Four gripping tines of an underwater robot pass beneath this crosspiece, which holds them up near their roots. It fits between two side plates with inner faces 150 mm apart, each offering two M4 clearance holes 12 mm apart along the tines and 4 mm above the tines' top faces. From the middle, the tines lie at 21.5 and 64.5 mm to each side; an M4 x 16 screw comes up through each tine's 10 mm thickness. A zinc disc is also hung below the middle by one M5 screw. A load of 20 N may sit on the tip of one tine, 428 mm ahead, while the tine's heel bears up against the frame 42 mm behind. Two fingers also press the catch down on the tines' rubber, which starts 218 mm ahead, with up to 14 N m about a shaft 35 mm ahead of the crosspiece. Make two a year, for salt water.

The tine is a lever: 20 N x (428 + 42) / 42 pulls down on one screw with 224 N. The grip asks more: where the rubber starts, the fingers press with 14,000 / (218 - 35) = 77 N. With all of that on one tine, and the 20 N load still at its tip, the screw is pulled with 224 + 77 x (218 + 42) / 42 = 701 N. On an inner tine that bends the beam with 701 x 53.5 x 96.5 / 150 = 24,100 N mm.

A 20 x 8 mm flat bar of 6061-T6 has about 171 mm³ of section modulus left beside an M4 hole, so the stress is 141 MPa, 59% of the alloy's yield strength of 240 MPa. Stock bar is sawn to 150 mm, then drilled and tapped; nothing needs milling.

The 8 mm thickness also gives the tine screws 6 mm of thread. Two M4 threads in each end, 12 mm apart, stop the beam from rolling between the plates, and they pass clear of the outer tines' holes. The M5 hole for the zinc is tapped right through at the centre. The bar is tumbled and anodised, but bare where the zinc lies.

CAD program (CadQuery, mm):

```python
"""Tine beam."""

import cadquery as cq

SIDE_IN = 75
TINE_PITCH = 43
TINE_BEAM_W, TINE_BEAM_H, TINE_BEAM_SCREWS = 20, 8, (-6, 6)
TINE_XS = [(k - 1.5) * TINE_PITCH for k in range(4)]
PITCH = {3: 0.5, 4: 0.7, 5: 0.8, 6: 1, 8: 1.25}


def tapped(size, depth):
    """A tapped hole along +x from the origin, with its drill point, and its thread at the major diameter."""
    pitch = PITCH[size]
    r = round(size - pitch, 2) / 2
    drill_depth = depth + 3 * pitch
    return (
        cq.Workplane("XY")
        .polyline([
            (0, 0),
            (0, size / 2),
            (depth, size / 2),
            (depth, r),
            (drill_depth, r),
            (drill_depth + 0.6 * r, 0),
        ])
        .close()
        .revolve(360, (0, 0, 0), (1, 0, 0))
    )


beam = (
    cq.Workplane("XY")
    .box(2 * SIDE_IN, TINE_BEAM_W, TINE_BEAM_H)
    .faces(">Z")
    .workplane(origin=(0, 0, 0))
    .pushPoints([(x, 0) for x in TINE_XS])
    .hole(4)
    .faces(">Z")
    .workplane(origin=(0, 0, 0))
    .hole(5)
)

for y in TINE_BEAM_SCREWS:
    screw = tapped(4, 8.2).translate((-SIDE_IN, y, 0))
    beam = beam.cut(screw).cut(screw.mirror("YZ"))

result = beam
```
